Four small ears hold an office-type seat down on the steel frame of a powered wheelchair. The seat's flat base rests on two 22 mm square tubes, with 2 mm walls and corners rounded to 3 mm, which carry the rider's weight; the ears only stop it shifting or lifting. Each M6 screw enters the base from below, 14 mm out from the side of a tube, and the ear may not stand above the tube's top. The worst case is two people lifting the 92 kg chair by its armrests, with two ears taking it all: 450 N upward each. The frame is painted, and 80 ears are needed a year.

Since the tubes carry the rider, the ear is sized for lifting alone. The screw pulls 14 mm from the tube: 450 N × 14 mm = 6.3 N m at the weld. A root 30 mm wide and 4 mm thick sees 79 MPa, less than a quarter of S355's yield, so no rib or fold is needed.

It is a flat laser-cut plate, welded to the tube's side with its upper face flush with the tube's top. The tube's corner is round, so only the lowest 1 mm of the ear's edge meets the flat side. The groove above is filled with weld and ground flush, and a 3 mm fillet runs along the underside, where lifting pulls. The base then lies on tube and ear alike, and tightening the screw doesn't bend either.

A usual 6.6 mm hole would give an M6 screw only 0.3 mm each way, and a welded frame is easily 1 mm out, so some screws would miss their threads. The hole is therefore 9 mm, which gives 1.5 mm each way, with an 18 mm washer under the screw's head. A screw that sits 1.5 mm farther out brings the root to 87 MPa, still less than a quarter of yield. From the hole's middle the plate runs on 11 mm, enough to seat that washer, and the two outer corners are rounded to 8 mm for hands that reach under the seat.

The model, in CadQuery:

```python
"""Seat tab. The screw lies at the origin, the runner at -x."""

import cadquery as cq

RAIL = 22
RUNNER_Y = 75
SEAT_SCREW_Y = 100
SEAT_TAB_T = 4
SEAT_TAB_HALF = 15
SEAT_TAB_HOLE = 9  # wide for an M6 screw, as the welded frame scatters; an 18 mm washer covers it

root = RUNNER_Y + RAIL / 2 - SEAT_SCREW_Y
tab = (
    cq.Workplane("XY")
    .moveTo(root, -SEAT_TAB_HALF)
    .lineTo(11, -SEAT_TAB_HALF)
    .lineTo(11, SEAT_TAB_HALF)
    .lineTo(root, SEAT_TAB_HALF)
    .close()
    .extrude(SEAT_TAB_T)
    .edges("|Z and >X")
    .fillet(8)
    .cut(cq.Workplane("XY").circle(SEAT_TAB_HOLE / 2).extrude(SEAT_TAB_T))
)

result = tab
```
